Design one half of a two-piece joint between a drone's leg and a crossbar. Origin: where the two tube axes cross. x runs along the leg, y toward the crossbar's side, and both axes lie in z = 0.

- The leg is an 18 mm tube running through. The crossbar, also 18 mm, starts 14 mm from the origin and leaves at 112° from +x.
- This half lies below z = 0; an opposing half closes from above.
- M3 screws join the halves at (−23.0, 15.5) and (10.5, 15.5).
- M3 bolts pass through the tubes at the origin and at (−11.2, 27.8).
- The halves must grip the tubes in spite of size tolerances.
- In a hard landing the crossbar pulls with about 100 N and presses down with a similar force.
- Spray, detergent, knocks.
- 800 a year.

The joint has to follow two tubes at an odd angle, which is slow to mill but easy to mould, and 800 a year justify the tool. Glass-filled nylon is stiff, tough and doesn't corrode. A half shell opens straight out of the mould, its ends drafted 2°.

Half-round channels take the tubes. The one along the leg is 56 mm long, and the branch reaches 42 mm, so its bolt has 12 mm of shell beyond it. Walls are about 2.5 mm on the leg and 2.3 mm on the branch. A 3 mm web fills the corners, carries the joining screws and stiffens the angle; inside corners have 0.8 mm fillets.

The parting face stands 0.5 mm back from the tubes' centre plane. With the same on the opposing half, a 1 mm gap remains, so the screws squeeze the tubes and not the rims. The through bolts take the landing pull if that grip slips.

CAD program (CadQuery, mm):

```python
"""Bar tee mate."""

import math
import cadquery as cq


def polar(radius, angle):
    return radius * math.cos(math.radians(angle)), radius * math.sin(math.radians(angle))


def tan(angle):
    return math.tan(math.radians(angle))


CLEAR = {2.5: 2.7, 3: 3.4, 4: 4.5, 6: 6.6}
MOULD_FILLET = 0.8
SPLIT = 0.5
LEG_D = 18
LEG_SPLAY = 22
TEE_WALL, TEE_WEB, TEE_RUN, TEE_BRANCH, TEE_BOLT, TEE_DRAFT = 2.5, 3, 28, 42, 15.5, 2
TEE_PIN = 30  # a bolt pins each tube of a tee: one on the run's axis, one so far along the branch
X = cq.Vector(1, 0, 0)
Z = cq.Vector(0, 0, 1)


def rod(at, along, d, length):
    plane = cq.Plane(origin=at, xDir=along.cross(Z), normal=along)
    return cq.Workplane(plane).circle(d / 2).extrude(length)


TEE_RUN_R = LEG_D / 2 + TEE_WALL
TEE_BRANCH_R = TEE_RUN_R - 0.2


def tee_bolts(angle):
    return [(TEE_BOLT / tan(angle / 2), TEE_BOLT), (-TEE_BOLT * tan(angle / 2), TEE_BOLT)]


def tee_form(angle):
    """Half a tee, solid: the run lies along x, the branch at that angle to it."""
    outer, branch = TEE_RUN_R, cq.Vector(*polar(1, angle), 0)
    across = branch.cross(Z) * (outer - 1)
    right = branch * (TEE_BRANCH + 2) + across
    left = branch * (TEE_BRANCH + 2) - across
    web = [
        (TEE_RUN + 2, 0),
        (TEE_RUN + 2, TEE_BOLT + 5),
        (right.x, right.y),
        (left.x, left.y),
        (-TEE_RUN - 2, outer),
        (-TEE_RUN - 2, 0),
    ]
    parting = cq.Workplane("XY", origin=(0, 0, -SPLIT))
    form = (
        rod((-TEE_RUN - 2, 0, 0), X, 2 * outer, 2 * TEE_RUN + 4)
        .union(rod((0, 0, 0), branch, 2 * TEE_BRANCH_R, TEE_BRANCH + 2))
        .cut(parting.rect(200, 200).extrude(20))
        .union(parting.polyline(web).close().extrude(-TEE_WEB))
    )
    for way, reach in ((X, TEE_RUN), (X * -1, TEE_RUN), (branch, TEE_BRANCH)):
        end = cq.Plane(
            origin=way * reach - Z * SPLIT,
            xDir=way.cross(Z),
            normal=way - Z * tan(TEE_DRAFT),
        )
        form = form.cut(cq.Workplane(end).rect(200, 200).extrude(20))
    # the inside corners: web to run, web to branch, and run to branch
    return form.edges(cq.selectors.BoxSelector((-20, 1, -12), (25, 27.5, -3))).fillet(MOULD_FILLET)


def tee_half(angle):
    branch = cq.Vector(*polar(1, angle), 0)
    bolts = (
        cq.Workplane("XY")
        .pushPoints([*tee_bolts(angle), (0, 0), polar(TEE_PIN, angle)])
        .circle(CLEAR[3] / 2)
        .extrude(-LEG_D)
    )
    return (
        tee_form(angle)
        .cut(rod((-TEE_RUN, 0, 0), X, LEG_D, 2 * TEE_RUN))
        .cut(rod((0, 0, 0), branch, LEG_D + 0.02, TEE_BRANCH))
        .cut(bolts)
    )


result = tee_half(90 - LEG_SPLAY).mirror("YZ")
```
